A sweeper's litter hopper is held shut by a turning latch at the tail. Your part is the seat that the latch is clamped against. Datum: the axis of the clamping knob.

The seat stands on the flat rear face of a steel tube, 80 mm high with 6 mm outside corners. The axis is 56 mm below its top edge and 24 mm above its bottom edge. The latch is a bar 12 mm thick that reaches 48 mm above the axis. The knob's M6 stud is 25 mm long. At 60 mm below the axis the latch carries a rubber buffer 10 mm high, which presses on the hopper. The hopper's wall is flush with the tube's face, give or take its moulding scatter, so the buffer needs about 5 mm of adjustment.

The hopper pushes back with up to 300 N. 120 a year, outdoors.

Height comes first: 10 mm of buffer plus 5 mm of adjustment puts the latch 15 mm off the tube. So the pad is cut from 15 mm S235 plate and welded on. The stud enters it by 25 - 12 = 13 mm, all in thread, and doesn't reach the tube.

The buffer's push tries to tip the latch about its upper end. The further up the pad supports it, the less the knob has to hold. At 46 mm above the axis the knob's pull is 300 × (60 + 46) / 46 = 690 N, easy for M6.

Below the axis the pad ends at 18 mm, where the tube's flat face ends too. It is 40 mm wide, with corners of 8 mm radius.

CAD program (CadQuery, mm):

```python
"""Latch pad. The origin is on the knob's axis, in the face that the latch lies on; x points down, z away from the tube."""

import cadquery as cq

LATCH_PAD = 15

result = (
    cq.Workplane("XY", origin=(-14, 0, -LATCH_PAD))
    .rect(64, 40)
    .extrude(LATCH_PAD)
    .edges("|Z")
    .fillet(8)
    .cut(cq.Workplane("XY", origin=(0, 0, -LATCH_PAD)).circle(6 / 2).extrude(LATCH_PAD))
)
```
